The front shell of a seated robot's torso gives it a human chest and must come off forward while the arms stay on. Measured from the middle of the shoulder axis, x forward, the frame inside reaches x = 50 and 56 mm to each side, drive sockets 84 mm across run out along the axis, and arms 80 mm across turn right round from 164 mm outward, widening beyond 195 mm. The rear shell and this one are drawn together by M4 screws through a back plate whose front face is at x = -87, 66 mm to each side at 200 mm below the axis and 92 mm to each side at 80 mm below; the pelvis ends 272 mm below, a fixed neck sleeve starts 85 mm above, the shell bears only its own weight, and 50 are made a year.

The arms decide the seam. It runs 34 mm behind the shoulder axis, but at each socket it steps forward to the axis itself. The chest then has only the front half of each arm hole and pulls straight off.

I print it in PA12, 2.5 mm thick, since 50 a year of a shell 340 mm wide and 356 mm high don't pay for a mould. Each arm hole is 92 mm across, 4 mm clear of the socket. Round it a dish, 112 mm across and 5 mm deep, brings the flank from 170 to 165 mm, just where the arm begins to turn.

Four 12 mm posts run back to the back plate and carry M4 inserts, so the screws go in from behind and the front stays unbroken. At the top the shell thickens to a 10 mm collar under the neck sleeve. A breast panel stands 2 mm proud and gives the large painted surface some relief.

The model, in build123d:

```python
"""Chest. The origin lies 42 mm behind and 415 mm below the middle of the shoulder axis; x points forward and z up."""

import math
from bisect import bisect
from functools import cache
from itertools import accumulate
from build123d import *

class Sizes:
    def __init__(self, **sizes):
        self.__dict__.update(sizes)


SHOULDER_X, SHOULDER_Z = 42, 415
NECK_X = -10
WALL = 2.5
SEAM_X = 8
TORSO = [(143.6, -87, 87, -72, 82, 2.3, 4), (200, -96, 96, -78, 85, 2.4, 4), (270, -116, 116, -94, 93, (2.7, 2.3), 6), (340, -148, 148, -106, 107, (2.8, 2.2), 14), (400, -180, 180, -108, 118, (2.9, 2.2), 24),
         (440, -185, 185, -102, 119, (2.9, 2.2), 26), (468, -172, 172, -91, 116, (2.9, 2.2), 26), (487, -124, 124, -81, 103, (2.7, 2.2), 14), (500, -74, 74, -70, 68, 2.2, -2)]
FLANK_Y = 170
ARM_HOLE = 92
NECK_HOLE = 98
ARM_DISH = Sizes(x=33, z=411, d=112, depth=5)  # leaves a ridge over each shoulder
COLLAR = 10  # thickness of the shell round the neck
BREAST, SPINE, PANEL_RISE = [(-104, 462, 8), (0, 432, 160), (104, 462, 8), (108, 372, 40), (48, 292, 30), (-48, 292, 30), (-108, 372, 40)], [(-84, 462, 14), (84, 462, 14), (74, 350, 90), (36, 160, 10), (-36, 160, 10), (-74, 350, 90)], 2
TRAY = 3.04
SOCKET_D = 84
FRAME_BACK = -45
FRAME_TOP = 483
SHELL_SCREWS = [(s * y, z) for y, z in ((66, 215), (92, 335)) for s in (-1, 1)]
X, Y, Z = Vector(1, 0, 0), Vector(0, 1, 0), Vector(0, 0, 1)
CUT, KEEP = Mode.SUBTRACT, Mode.INTERSECT
UPRIGHT = Plane((0, 0, 0), x_dir=Z, z_dir=X)
STANDING = (Align.CENTER, Align.CENTER, Align.MIN)


def rods(d, starts, way, length, mode=Mode.ADD):
    with Locations(*[Plane(Vector(p), z_dir=way) for p in starts]):
        Cylinder(d / 2, length, align=STANDING, mode=mode)


def block(xs, ys, zs, mode=Mode.ADD, on=Location()):
    with Locations(on * Pos(*(min(s) for s in (xs, ys, zs)))):
        Box(*(abs(b - a) for a, b in (xs, ys, zs)), align=Align.MIN, mode=mode)


def outline(points, plane=Plane.XY):
    """A polygon whose corners (u, v, radius) are rounded."""
    with BuildSketch() as sketch:
        Polygon(*[p[:2] for p in points], align=None)
        for u, v, r in (p for p in points if len(p) == 3):
            fillet(sketch.vertices().sort_by_distance((u, v, 0))[0], r)
    face = sketch.face()
    return plane * (face if face.normal_at().Z > 0 else -face)


def section(x, y0, y1, z0, z1, n, mid, slope, side):
    """The outline across X at x: y0 to y1 wide at height mid, z0 to z1 high. n: 2 an ellipse, 3 full, 6 nearly square; (above, below) if they differ. Both halves lean in from mid by slope, the draft."""
    y, half, edges = (y0 + y1) / 2, (y1 - y0) / 2, []
    for high, power in zip((z1 - mid, z0 - mid), n if isinstance(n, tuple) else (n, n)):
        if abs(high) < 1e-6:
            edges.append(Edge.make_line((x, y1, mid), (x, y0, mid)))
            continue
        lean = min(slope * abs(high), 0.6 * half)
        turns = [k * math.pi / 400 for k in range(401)]
        rise = [abs(math.sin(t)) ** (2 / power) if 0 < k < 400 else 0 for k, t in enumerate(turns)]
        fine = [Vector(x, y + (half - lean * r) * math.copysign(abs(math.cos(t)) ** (2 / power), math.cos(t)), mid + high * r) for t, r in zip(turns, rise)]
        run = [0, *accumulate((b - a).length for a, b in zip(fine, fine[1:]))]
        spots = [(bisect(run, s := run[-1] * k / 12) - 1, s) for k in range(1, 12)]
        points = [fine[0], *(fine[i] + (fine[i + 1] - fine[i]) * ((s - run[i]) / (run[i + 1] - run[i])) for i, s in spots), fine[-1]]
        ways = [Vector(0, -lean, way * high).normalized() * (run[-1] / 12) for way in (1, -1)]
        edges.append(Edge.make_spline(points, ways, parameters=list(range(13)), scale=False))
    return Wire([edges[side < 0], Edge.make_line((x, y0, mid), (x, y1, mid))] if side else edges)


def rounded(s, depth, how):
    """Rows that close the end s over depth: a "dome", a barrel about "y" or "z" (which narrows at its tip, for draft), or "flat" with an edge of that radius."""
    x, y0, y1, z0, z1, n, mid = s
    y, out = (y0 + y1) / 2, []
    for f in (0.12, 0.2, 0.3, 0.4, 0.5, 0.6, 0.7, 0.8, 0.87, 0.93, 0.97, 0.99, 1):
        fy, fz = {"dome": (f, f), "y": (1, f), "z": (f, 1 - (1 - f) ** 4 * 1.3), "flat": (1, 1)}[how]
        edge = abs(depth) * (1 - f) * (how == "flat")
        out.append((x + depth * (1 - math.sqrt(1 - f * f)), y + (y0 - y) * fy + edge, y + (y1 - y) * fy - edge, mid + (z0 - mid) * fz + edge, mid + (z1 - mid) * fz - edge, n, mid))
    return out


def even(rows):
    """Rows at even steps, on curves that pass through the given ones and never overshoot them: a loft through uneven sections bulges."""
    flat = [(*r[:5], *(r[5] if isinstance(r[5], tuple) else (r[5], r[5])), r[6]) for r in rows]
    steps = [math.hypot(b[0] - a[0], max(abs(v - u) for u, v in zip(a[1:5], b[1:5]))) for a, b in zip(flat, flat[1:])]
    rates = [[(v - u) / h for u, v in zip(a, b)] for a, b, h in zip(flat, flat[1:], steps)]
    slopes = [rates[0], *([2 * p * q / (p + q) if p * q > 0 else 0 for p, q in zip(a, b)] for a, b in zip(rates, rates[1:])), rates[-1]]
    out, count = [], min(max(round(sum(steps) / 15), 20), 40)
    for i in range(count):
        s, k = i * sum(steps) / (count - 1), 0
        while k < len(steps) - 1 and s > steps[k]:
            s, k = s - steps[k], k + 1
        t, h = s / steps[k], steps[k]
        r = [(1 + 2 * t) * (1 - t) ** 2 * a + t * (1 - t) ** 2 * h * p + t * t * (3 - 2 * t) * b + t * t * (t - 1) * h * q for a, b, p, q in zip(flat[k], flat[k + 1], slopes[k], slopes[k + 1])]
        out.append((*r[:5], (r[5], r[6]), r[7]))
    return out


def laid(rows, wall, start, end, past):
    rows = [(*r[:5], r[5] if len(r) > 5 else 2.5, r[6] if len(r) > 6 else (r[3] + r[4]) / 2) for r in rows]
    if wall:
        slope = lambda k, i: (rows[min(k + 1, len(rows) - 1)][i] - rows[max(k - 1, 0)][i]) / (rows[min(k + 1, len(rows) - 1)][0] - rows[max(k - 1, 0)][0])
        rows = [(r[0], *(r[i] + wall * math.hypot(1, slope(k, i)) * (1 if i % 2 else -1) for i in range(1, 5)), *r[5:]) for k, r in enumerate(rows)]
    for way, how in ((1, start), (-1, end)):
        first, rest = (rows[0], rows[1:]) if way > 0 else (rows[-1], rows[-2::-1])
        first = (first[0] + way * (wall if how else -past * bool(wall)), *first[1:])
        rows = ((rounded(first, way * max(how[0] - wall, 1), how[1]) if how else [first]) + rest)[::way]
    return even(rows)


def body(rows, wall=0.0, start=None, end=None, side=0, past=1.0, draft=0, at=Plane.XY):
    """A smooth solid along X through rows (x, y0, y1, z0, z1, n, mid); n and mid may be left off; mid = z0 (a flat bottom) is for solid bodies with square or dome ends only.
    start, end: (depth, "dome", "y", "z" or "flat") closes that end inside the first or last x, round or with an edge radius, and the next row lies further in than depth; None cuts it square and leaves it open.
    With wall: the room inside, which runs past an open end. side: 1 or -1 gives only what lies above or below mid; a room then reaches 1 past it, so that a half shell is the one less the other. at: where X, Y and Z lie."""
    rows = [(*r[:6], r[6] - side * bool(wall)) for r in laid(rows, wall, start, end, past)]
    near = [(rows[max(k - 1, 0)], rows[min(k + 1, len(rows) - 1)]) for k in range(len(rows))]
    steep = [min(math.hypot(1, max(abs(b[1] - a[1]), abs(b[2] - a[2])) / (b[0] - a[0])), 4) for a, b in near]
    return Solid.make_loft([at * section(*r, math.tan(math.radians(draft)) * s, side) for r, s in zip(rows, steep)])


FAR = 900


def arm_dishes(extra):
    for s in (-1, 1):
        rods(ARM_DISH.d + 2 * extra, [(ARM_DISH.x, s * (FLANK_Y - ARM_DISH.depth - extra), ARM_DISH.z)], Y * s, 30, CUT)


@cache
def torso_shell():
    with BuildPart() as panels:
        extrude(outline(BREAST, Plane.YZ.offset(40)), amount=100)
        extrude(outline(SPINE, Plane.YZ.offset(-30)), amount=-110)
        add(body(TORSO, -PANEL_RISE, at=UPRIGHT), mode=KEEP)
    with BuildPart() as room:
        add(body(TORSO, WALL, at=UPRIGHT))
        block((-FAR, FAR), (WALL - FLANK_Y, FLANK_Y - WALL), (0, TORSO[-1][0] - COLLAR), KEEP)
        arm_dishes(WALL)
        rods(NECK_HOLE, [(NECK_X, 0, FRAME_TOP)], Z, 20)
        rods(13, [(SEAM_X, y, z) for y, z in SHELL_SCREWS], X, 150, CUT)
        rods(14, [(FRAME_BACK - TRAY, y, z) for y, z in SHELL_SCREWS], -X, 100, CUT)
    with BuildPart() as shell:
        add(body(TORSO, at=UPRIGHT))
        add(panels.part)
        block((-FAR, FAR), (-FLANK_Y, FLANK_Y), (0, FAR), KEEP)
        arm_dishes(0)
        add(room.part, mode=CUT)
        rods(ARM_HOLE, [(SHOULDER_X, 120, SHOULDER_Z)], Y, 60, CUT)
        rods(ARM_HOLE, [(SHOULDER_X, -120, SHOULDER_Z)], -Y, 60, CUT)
    return shell.part


def before_seam(gap=0, shoulders=False):
    """What lies in front of the seam. At the shoulders it steps forward, so that both halves come off past the arms."""
    half = SOCKET_D / 2 + 0.8 - gap
    with BuildPart() as zone:
        block((SEAM_X - gap, FAR), (-FAR, FAR), (-FAR, FAR))
        for s in (-1, 1) * shoulders:
            block((-FAR, SHOULDER_X), (s * 125, s * FAR), (SHOULDER_Z - half, SHOULDER_Z + half), CUT)
    return zone.part


def insert_holes(places, way):
    rods(5, places, way, 8, CUT)
    rods(4.4, places, way, 13, CUT)


shell = torso_shell()
screws = SHELL_SCREWS
post_x = FRAME_BACK
shoulders = True

with BuildPart() as part:
    add(shell)
    add(before_seam(0, shoulders), mode=KEEP)
    rods(12, [(post_x, y, z) for y, z in screws], X, SEAM_X + 1 - post_x)
    insert_holes([(post_x, y, z) for y, z in screws], X)

result = part.part
```
